Inside a force-feedback hand grip, one part joins the plastic handle to a force sensor. The sensor stands on a joint's output face, and heights are from 1 mm below that face. The sensor's top is at 13 mm: 27 mm in diameter with a 7 mm bore, four M2.5 threads on a 19 mm circle at 0°, 90°, 180° and 270°, and two 2 mm dowels on a 23 mm circle at 25° and 205°. The handle comes in two halves that meet in the plane y 0 and clamp the part at heights 24 to 34 and 42 to 52, with screws 9.5 mm to either side. Pegs of 2.8 mm on the halves enter along y at heights 29 and 47. Two leads, 2.2 and 1.2 mm thick, must pass up the middle. A hand can press on the handle with 50 N in any direction, 63 mm in front of the axis at height 55, and so also twist it. Quantity: 120 a year.

The part is a flanged tube, so I turn it from 6061. The 3 mm flange matches the sensor's diameter and takes its screws and dowels. The stem is 13 mm with a 7 mm bore that continues the sensor's, for the leads, and ends at height 55, just above the upper clamping zone.

A round stem would leave the twist to friction and the thin pegs. From height 22 up I mill four flats, 11 mm across, set as a diamond to the halves' joint. Vee-shaped ribs then close on them from both sides, centre the handle and carry the torque.

Two 3 mm cross holes take the pegs, which set the handle's height. At the lower cross hole the pressing hand bends the stem with up to 50 x 0.068 = 3.4 N m, or about 24 MPa, so the aluminium is lightly loaded.

CAD program (OpenSCAD, mm):

```openscad
// Grip post.

$fn = 96;

GAP = 1;
CLEAR = 2.9;  // M2.5, ISO 273
EDGE = 0.3;
CLOSE = 0.02;
EDGE_DOWEL_D = 2;
SENSOR_D = 27;
SENSOR_T = 12;
SENSOR_PCD = 19;
SENSOR_DOWELS = [23, [25, 205]];
POST_FLANGE_T = 3;
POST_D = 13;
POST_BORE = 7;
POST_TOP = 55;
POST_FLATS = 11;  // the four flats stand as a diamond to the grip's seam
POST_FLATS_Z = 22;
POST_RIBS = [29, 47];
PEG_D = 3;

POST_EDGE = 0.5;
foot = GAP + SENSOR_T;
eps = 0.01;

module grip_post_turned() {
    bore = POST_BORE / 2;
    post = POST_D / 2;
    flange = SENSOR_D / 2;
    shoulder = foot + POST_FLANGE_T;

    rotate_extrude()
        polygon([
            [bore + POST_EDGE, foot],
            [flange - EDGE, foot],
            [flange, foot + EDGE],
            [flange, shoulder - EDGE],
            [flange - EDGE, shoulder],
            [post, shoulder],
            [post, POST_TOP - POST_EDGE],
            [post - POST_EDGE, POST_TOP],
            [bore + POST_EDGE, POST_TOP],
            [bore, POST_TOP - POST_EDGE],
            [bore, foot + POST_EDGE]
        ]);
}

module flange_holes(d, pcd, angles) {
    for (a = angles)
        rotate([0, 0, a])
            translate([pcd / 2, 0, foot - eps])
                cylinder(d = d, h = POST_FLANGE_T + 2 * eps);
}

module grip_post_holes() {
    flange_holes(CLEAR, SENSOR_PCD, [0:90:270]);
    flange_holes(EDGE_DOWEL_D + CLOSE, SENSOR_DOWELS[0], SENSOR_DOWELS[1]);
    for (z = POST_RIBS)
        translate([0, 0, z])
            rotate([90, 0, 0])
                cylinder(d = PEG_D, h = POST_D + 2 * eps, center = true);
}

module post_square() {
    rotate(45)
        square(POST_FLATS, center = true);
}

difference() {
    grip_post_turned();
    grip_post_holes();
    translate([0, 0, POST_FLATS_Z])
        linear_extrude(height = POST_TOP)
            difference() {
                circle(r = POST_D);
                post_square();
            }
}
```
